- Covers a servo motor and its leads on the side of a painting robot's shoulder, and holds clean air at up to 0.3 bar.
- Datum: the motor's axis on the flat joint face, z outward.
- Motor: 120 mm square flange with corners of 10 mm radius, body 118 mm round up to z = 115, then 74 mm round up to z = 147. Its plugs point toward -45°.
- Joint face: a disc of 102 mm radius with a side land that reaches 151 mm out at -39°. The leads come up there through a 28 mm hole, 122 mm from the axis.
- M5 threads in the face: ten on a 189 mm circle, every 29° from 5°; two on a 278 mm circle at -21° and -57°.
- A rubber sheet, 0.8 mm when squeezed, lies between.
- Paint mist, solvent wipes.
- Make 400 a year, without metal dies.

A tall round room with a low side room is a natural casting. Sand-cast A356 needs only a pattern, and is light on a part that the robot swings.

The dome is 160 mm high with 6 mm walls, so its roof clears the motor by about 8 mm on the axis, and by about 4 mm at the rim of the motor's 74 mm end. It narrows above 108 mm, as the motor does from 115 mm. A skirt 80 mm high covers the leads and their hole. Sides have draft, so the pattern draws, and the skirt's upright outer corners are rounded, so paint wipes off. A 3 mm fillet follows the whole seam between skirt and round dome: in a sharp inward corner paint would lodge, and the casting might tear as it cools. The skirt's top edges are rounded by 5 mm, so the fillet runs round them smoothly. Where the joint face has sharp corners, the fillet stands over them by 0.6 mm at most, less than such castings vary. The wall thins to 4 mm in a narrow band along the skirt's top edge, which A356 still fills in sand.

A flange outside the wall would push the whole wall inward, toward the motor. Instead the twelve screws sit in flutes sunk into the skin, on bosses that stand inside. Behind the flutes the wall is 4.8 mm. Spot faces 2 mm deep give the heads a flat seat on the cast surface. The flutes' floors and the bosses inside also meet the walls in sharp inward corners, and need the same 3 mm fillets; the 10 mm spot-facing cutter trims these clear of the 8.5 mm heads. These small ones aren't drawn: as is usual for castings, a note in the program has the pattern maker add them. The air pushes with roughly 1,050 N, or 90 N a screw; their close spacing is for the seal.

CAD program (CadQuery, mm):

```python
"""Shoulder dome.

The origin lies on the motor's axis at the dome's own rim, 0.8 mm outward of the joint face, on the squeezed rubber.
"""

import math
import cadquery as cq


def polar(r, angle):
    return r * math.cos(math.radians(angle)), r * math.sin(math.radians(angle))


SPOT_FACE, SPOT_DEPTH = 10, 2  # under the screw heads of the cast covers
SQUEEZED = 0.8
CLEARANCE = 5.5
CHEEK_R = 102
COVER_WALL = 6
DOME_BOSS = 10
DOME_HEIGHT, DOME_BARREL, DOME_SKIRT_HEIGHT = 160, 108, 80
SKIRT_FILLET, SKIRT_ROUND = 3, 5  # where the skirt meets the dome, and on the skirt's top edges
# Note for the pattern: the inward corners of the flutes and of the bosses inside get 3 mm fillets too, which aren't drawn.
DOME_SKIRT = [(0, -40, 20), (*polar(100, -84), 20), (*polar(149, -66), 20), (*polar(160, -39), 120), (*polar(149, -12), 20), (70, 8, 20)]
DOME_FLUTES = [(*polar(94.5, a), a) for a in range(5, 276, 29)] + [(*polar(139, a), a) for a in (-21, -57)]


def corners(points):
    """Each corner of an outline with its radius and the directions in and out."""
    spots = [cq.Vector(p[0], p[1], 0) for p in points]
    for k, p in enumerate(points):
        here = spots[k]
        yield here, (p[2] if len(p) > 2 else 0), (here - spots[k - 1]).normalized(), (spots[(k + 1) % len(spots)] - here).normalized()


def outline(workplane, points):
    """An outline drawn on a workplane, with its corners rounded."""
    end = None
    for here, r, come, go in corners(points):
        half = math.acos(max(-1, min(1, come.dot(go)))) / 2
        reach = r * math.tan(half)
        start = here - come * reach
        if end is None:
            workplane = workplane.moveTo(start.x, start.y)
        elif (start - end).Length > 1e-6:
            workplane = workplane.lineTo(start.x, start.y)
        end = here + go * reach
        if r:
            middle = here + (go - come).normalized() * (r / math.cos(half) - r)
            workplane = workplane.threePointArc((middle.x, middle.y), (end.x, end.y))
    return workplane.close()


def inset(points, by):
    """The outline moved inward."""
    moved = []
    for here, r, come, go in corners(points):
        spot = here + cq.Vector(-come.y - go.y, come.x + go.x, 0) * (by / (1 + come.dot(go)))
        moved.append((spot.x, spot.y, r and max(r - math.copysign(1, come.cross(go).z) * by, 1)))
    return moved


def lofted(rows):
    """A ruled solid through rows (z, outline)."""
    wires = [outline(cq.Workplane("XY", origin=(0, 0, z)), points).val() for z, points in rows]
    return cq.Solid.makeLoft(wires, True)


def tapered(points, levels, blend=0):
    """An outline drawn through levels (z, inset): draft and chamfers; blend rounds the edges of the last two levels."""
    solid = cq.Workplane(obj=lofted([(z, inset(points, by)) for z, by in levels]))
    if blend:
        solid = solid.edges().filter(
            lambda e: any(all(abs(v.Z - z) < 1e-4 for v in e.Vertices()) for z, _ in levels[-2:])
        ).fillet(blend)
    return solid


def spun(profile):
    """A profile (r, z, radius) revolved about z; its seam lies toward -y."""
    plane = cq.Plane(origin=(0, 0, 0), xDir=(0, -1, 0), normal=(-1, 0, 0))
    return outline(cq.Workplane(plane), profile).revolve(360, (0, 0, 0), (0, 1, 0))


def fluted(flutes, width, z0, z1):
    """Drafted recesses (x, y, direction) that open outward: room for screw heads, or their bosses in a cover's hollow."""
    slot = [(-width / 2, -width / 2, width / 2 - 0.5), (18, -width / 2 - 2), (18, width / 2 + 2), (-width / 2, width / 2, width / 2 - 0.5)]
    tool = lofted([(z0, slot), (z1, inset(slot, (z0 - z1) / 55))])
    return cq.Workplane("XY").newObject([tool.moved(cq.Location((x, y, 0), (0, 0, 1), a)) for x, y, a in flutes])


def dome_body(r, barrel, height, skirt, skirt_height, wall):
    """A motor dome with the skirt that covers its leads, or with a wall the room inside it."""
    z0, shoulder = -5 * bool(wall), r - wall - barrel / 50
    crest = 0.62 * shoulder
    body = spun([(0, z0), (r - wall, z0), (shoulder, barrel - wall / 3, 8), (crest, height - wall, 1.0 * shoulder), (0, height - wall)])
    body = body.union(
        tapered(inset(skirt, wall), [(z0, 0), (skirt_height - 12 - wall / 2, 1.4), (skirt_height - wall, 12 - wall)], blend=0 if wall else SKIRT_ROUND)
    )
    if not wall:
        # The seam's edges end on the dome's drafted wall, above the rim and no higher than the skirt.
        body = body.edges().filter(
            lambda e: 1 < max(v.Z for v in e.Vertices()) < skirt_height + 1
            and all(abs(math.hypot(v.X, v.Y) + v.Z / 50 - r) < 0.01 for v in e.Vertices())
        ).fillet(SKIRT_FILLET)
    return body


skin = dome_body(CHEEK_R, DOME_BARREL, DOME_HEIGHT, DOME_SKIRT, DOME_SKIRT_HEIGHT, 0).cut(
    fluted(DOME_FLUTES, 11, DOME_BOSS, DOME_HEIGHT)
)
hollow = dome_body(CHEEK_R, DOME_BARREL, DOME_HEIGHT, DOME_SKIRT, DOME_SKIRT_HEIGHT, COVER_WALL).cut(
    fluted(DOME_FLUTES, 20, -6, DOME_HEIGHT)
)

result = (
    skin.cut(hollow)
    .copyWorkplane(cq.Workplane("XY", origin=(0, 0, DOME_BOSS)))
    .pushPoints([f[:2] for f in DOME_FLUTES])
    .cboreHole(CLEARANCE, SPOT_FACE, SPOT_DEPTH, DOME_BOSS + SQUEEZED)
)
```
